- Hand control for a vacuum pump's gas ballast: half a turn lets room air in for wet loads, and half a turn back shuts it. The setting must stay put and be visible from above.
- Datum: the pump's deck and the upright axis of a fixed metal tube.
- Tube: 13 mm across, top at 24 mm, narrowing to 11 mm over its last 2 mm. A groove 11.8 mm across runs from 7 to 10 mm. One 1.5 mm hole in its side, at 17 mm, is the air's way in.
- The tube's wide foot ends 3 mm up. A plate round it has its upper face at 9.15 mm and a 20 mm hole, through which air can come down.
- Up to 1 bar of suction acts behind the hole.
- Warm pump, traces of mineral oil, bare fingers.
- Yearly need: 3,000.

Rubber can be valve, seal and friction brake at once, so the cap needs no spring or screw. NBR stands the traces of mineral oil. It is compression-moulded, and the inner bead strips off the core by stretching about a tenth.

- **Grip:** the bore is 12.5 mm on a 13 mm tube. This stretch of 4% presses the rubber on the side hole and holds the setting. Suction adds 0.1 N/mm² x 1.8 mm² = 0.18 N.
- **Bead:** 11.3 mm across, it sits in the tube's groove and keeps the cap from being pulled off in use.
- **Air way:** a channel 2.6 mm wide runs up one side of the bore to 19 mm, past the hole. The skirt ends 1 mm above the tube's foot and is at least 1 mm clear of the plate's hole, so air reaches the channel from below.
- **Knob:** 21.5 mm across with 20 flutes for the fingers. A slot in the top runs only from the axis to 8 mm out, toward the channel. One that crossed the axis, with ends 8 and 6 mm from it, would look too alike both ways to tell at a glance. The slot alone shows only where the channel points, as the cap hides the tube's hole. The plate's designer is therefore asked for a 3 mm paint dot, 14 mm from the axis and in line with the hole, put on once the tube is fixed and before the cap covers it. Slot to dot then means open. Seen from above, the dot lies 14 - 1.5 - 10.75 = 1.75 mm clear of the knob.

CAD program (build123d, mm):

```python
"""Ballast cap."""

from build123d import *

BASE = (Align.CENTER, Align.CENTER, Align.MIN)
BALLAST_KNOB, BALLAST_VENT = 17, 17
BALLAST_CAP = [(0, 27), (10.75, 27, 1.5), (10.75, BALLAST_KNOB), (9, BALLAST_KNOB), (8.75, 4), (6.25, 4), (6.25, 7), (5.65, 8), (5.65, 9.8), (6.25, 9.8), (6.25, 24.2), (0, 24.2)]


def turned(points):
    """A solid of revolution about z."""
    with BuildPart() as solid:
        with BuildSketch(Plane.XZ) as outline:
            Polygon(*[p[:2] for p in points], align=None)
            for r, z, corner in (p for p in points if len(p) == 3):
                fillet(outline.vertices().sort_by_distance((r, z, 0))[0], corner)
        revolve(axis=Axis.Z)
    return solid.part


with BuildPart() as cap:
    add(turned(BALLAST_CAP))
    with Locations((0, 0, BALLAST_KNOB)), PolarLocations(11, 20):
        Cylinder(0.9, 12, align=BASE, mode=Mode.SUBTRACT)
    with Locations((-6.25, 0, 0)):  # half a turn brings this channel over the tube's hole
        Cylinder(1.3, BALLAST_VENT + 2, align=BASE, mode=Mode.SUBTRACT)
    with Locations((-4, 0, BALLAST_CAP[0][1])):  # this slot runs from the axis toward the channel only, to show the setting
        Box(8, 1.5, 1, mode=Mode.SUBTRACT)

result = cap.part
```
